Between the carriage of a ball screw slide and the housing of its nut there is a gap that varies from 1.8 to 2.2 mm with each assembly, and it must be filled so that the nut lies at the screw's height. The housing's seat is 78 wide and reaches 23 mm from the dowel line on one side and 37 mm on the other; the carriage's face lies in a channel 80 wide. Four M6 screws on 30 x 60 and two 6 mm dowels at ±30, on the same centre, pass through the gap. The joint carries 5.1 kN along the slide in a stall, and 400 slides are built a year.

Each gap is measured at assembly, so the part has to be cheap to cut and easy to grind. A flat piece of S235 does both: laser cut from 2.5 mm sheet, tumbled, then ground on both faces to the measured gap, nominally 2 mm. The model shows the nominal ground thickness, not the blank: 2 mm sheet could not fill a gap of 2.2 mm, while 2.5 mm leaves 0.3 mm to grind off even there.

It is 78 wide, like the housing's seat, and leaves 1 mm on each side in the channel. It is 46 long, 23 mm to each side of the dowel line, so it ends flush with the near edge of the seat and can go in either way round.

All six holes are 7 mm. That gives the screws and dowels 0.5 mm all round, so the packer locates nothing and the housing can still shift sideways to find the screw. The dowels carry thrust directly between carriage and housing; the packer sees mainly the clamping force. The corners have a 2 mm radius.

The model, in CadQuery:

```python
"""Nut packer."""

import cadquery as cq

NUT_HOLES_X = 30
NUT_HOLES_Y = 60
NUT_HOUSING_W = 78
FLANGE_BACK = 23
PACKER_T, PACKER_R, PACKER_HOLE = 2, 2, 7  # ground to suit, from 1.8 to 2.2, so that the nut lies at the screw's height


def grid(a, b, at=(0, 0)):
    """The corners of a rectangle a x b."""
    return [(at[0] + i * a / 2, at[1] + j * b / 2) for i, j in ((-1, -1), (1, -1), (1, 1), (-1, 1))]


SIDES = (-1, 1)
NUT_POINTS = grid(NUT_HOLES_X, NUT_HOLES_Y)
NUT_DOWELS = [(0, s * NUT_HOLES_Y / 2) for s in SIDES]

packer = (
    cq.Workplane("XY")
    .rect(2 * FLANGE_BACK, NUT_HOUSING_W)
    .extrude(PACKER_T)
    .edges("|Z")
    .fillet(PACKER_R)
    .faces(">Z")
    .workplane(origin=(0, 0, PACKER_T))
    .pushPoints(NUT_POINTS + NUT_DOWELS)
    .hole(PACKER_HOLE)
)

result = packer
```
